This part joins a robot's wrist hub to the riser that carries the upper wafer fork. One per robot, 300 a year, in a cleanroom.

Datum: wrist axis, hub's top face. The hub has a 22.98 mm spigot 2.5 high, M3 threads on a 31 mm circle every 60° from 0°, and a 3 mm dowel at 30°. A 4 mm vacuum tube comes up through it.

The riser rests at z = 16 on a 1 mm lid that covers your part. Its M4 screws come down at (−49.5, −54.5) and (−49.5, −83.5); 3 mm dowels pressed into your part enter its 3.02 mm holes, 3.2 deep, at (−49.5, −48.5) and (−49.5, −89.5). Its flank stands at x = −56.6, from y = −93 to −45. A tube fitting 7 mm wide hangs from it at (−49.5, −69) down to z = 6.8, facing +x. The lid also needs three M2.5 threads near the hub.

The arm below reaches z = −0.6. The load is 10 N at (74, −281.5).

The part is a flat arm that must also hide a tube, so it is a tray milled from 6061 plate. It lies between z = 3 and 15, with a 56 mm boss down to the hub. The plate therefore clears the arm below by 3.6 mm.

The outline runs from a 39 mm radius round the hub to a straight edge at x = −56.5, 0.1 mm from the riser's flank. The pocket's floor is at z = 6, 0.8 mm under the hanging fitting, and its narrow end is 10.4 mm wide for it. Round the hub the floor drops to 4.5 mm thick in a 40 mm circle, where six countersunk M3 screws hold it.

The riser's M4 threads go through solid metal beside the pocket. The load hangs 212 mm in front of their middle and 124 mm to the side, about 2.5 N m in all, so they use the plate's full 12 mm. Dowels beside them locate the riser.

CAD program (CadQuery, mm):

```python
"""Upper wrist."""

import math
import cadquery as cq

CLEAR = {2: 2.4, 2.5: 2.9, 3: 3.4, 4: 4.5, 5: 5.5, 6: 6.6}
HEADS = {"ISO4762": {2.5: (4.5, 2.5), 3: (5.5, 3), 4: (7, 4), 5: (8.5, 5), 6: (10, 6)},
         "ISO7380": {2.5: (4.7, 1.4), 3: (5.7, 1.65), 4: (7.6, 2.2)},
         "ISO10642": {2: (4.48, 1.24), 3: (6.72, 1.86), 4: (8.96, 2.48), 5: (11.2, 3.1)}}
LEAD_IN = 0.5
PRESS = -0.02
SLIP = 0.02
COLLAR_BORE = 56
JOINT_BORE = 40
HUB_PCD = 31
HUB_DOWEL = 30
SPACER_SPIGOT = (23, 2.5)
LOWER_FLOOR = 4.5
UPPER_R = 39
UPPER_Z = 3
UPPER_TOP = 15
UPPER_FLOOR = 6
UPPER_TOE = -30
UPPER_HEEL = -56.5
UPPER_LID_R, UPPER_LID_ANGLES, ELBOW_ROOM = 34.5, (10, 90, 170), 10.4
RISER_Y = -69
RISER_W = 48
RISER_SCREW = 14.5
LEDGE_X = -49.5
RISER_DOWEL = 20.5


def polar(r, angle, centre=(0, 0)):
    return centre[0] + r * math.cos(math.radians(angle)), centre[1] + r * math.sin(math.radians(angle))


def bolt_circle(pcd, angles, centre=(0, 0)):
    """Points at the given angles, or so many evenly spaced."""
    return [polar(pcd / 2, a, centre) for a in ([360 * k / angles for k in range(angles)] if isinstance(angles, int) else angles)]


def level(z):
    return cq.Workplane("XY", origin=(0, 0, z))


def normals(circles):
    """The outward direction of each straight of a band laid anticlockwise round circles (x, y, r)."""
    return [math.degrees(math.atan2(b[1] - a[1], b[0] - a[0]) + math.asin((a[2] - b[2]) / math.dist(a[:2], b[:2]))) - 90 for a, b in zip(circles, circles[1:] + circles[:1])]


def band(z, circles):
    """The outline of that band; a circle of no radius is a corner."""
    ways = normals(circles)
    outline = level(z).moveTo(*polar(circles[0][2], ways[-1], circles[0]))
    for k, (a, b) in enumerate(zip(circles, circles[1:] + circles[:1])):
        if a[2]:
            middle = ways[k - 1] + (ways[k] - ways[k - 1]) % 360 / 2
            outline = outline.threePointArc(polar(a[2], middle, a), polar(a[2], ways[k], a))
        outline = outline.lineTo(*polar(b[2], ways[k], b))
    return outline.close()


LEDGE_SCREWS = [(LEDGE_X, RISER_Y + side * RISER_SCREW) for side in (-1, 1)]
LEDGE_DOWELS = [(LEDGE_X, RISER_Y + side * RISER_DOWEL) for side in (-1, 1)]


def hub_seat(body, floor, dowel):
    """Pilot bore, screw holes and dowel hole by which the wrist sits on the hub."""
    return (
        body.copyWorkplane(level(floor))
        .pushPoints([(0, 0)]).hole(SPACER_SPIGOT[0])
        .faces("<Z").edges(cq.selectors.RadiusNthSelector(0)).chamfer(LEAD_IN)
        .copyWorkplane(level(floor))
        .pushPoints(bolt_circle(HUB_PCD, 6)).cskHole(CLEAR[3], HEADS["ISO10642"][3][0], 90)
        .copyWorkplane(level(floor))
        .pushPoints([polar(HUB_PCD / 2, dowel)]).hole(3 + SLIP)
    )


def upper_outline():
    front, back = RISER_Y - RISER_W / 2, RISER_Y + RISER_W / 2
    return band(UPPER_Z, [(0, 0, UPPER_R), (UPPER_HEEL, back, 0), (UPPER_HEEL, front, 0), (UPPER_TOE, front, 0)])


UPPER_LID_SCREWS = bolt_circle(2 * UPPER_LID_R, UPPER_LID_ANGLES)

wrist = upper_outline().extrude(UPPER_TOP - UPPER_Z)
wrist = wrist.union(level(0).circle(COLLAR_BORE / 2).extrude(UPPER_Z))

# room for the vacuum tube
room = band(UPPER_FLOOR, [(0, 0, UPPER_R - 9.5), (-27, RISER_Y + 3, 11)]).extrude(UPPER_TOP)
elbow = (
    level(UPPER_FLOOR)
    .center((LEDGE_X - 27) / 2, RISER_Y)
    .slot2D(-27 - LEDGE_X + ELBOW_ROOM, ELBOW_ROOM)
    .extrude(UPPER_TOP)
)
wrist = wrist.cut(room).cut(elbow)
wrist = wrist.cut(level(LOWER_FLOOR).circle(JOINT_BORE / 2).extrude(UPPER_FLOOR - LOWER_FLOOR))

wrist = hub_seat(wrist, LOWER_FLOOR, HUB_DOWEL)
wrist = (
    wrist.copyWorkplane(level(UPPER_TOP))
    .pushPoints(UPPER_LID_SCREWS).hole(2.5, 6.3)
    .pushPoints(LEDGE_SCREWS).hole(4)
    .pushPoints(LEDGE_DOWELS).hole(3 + PRESS, 5)
)

result = wrist
```
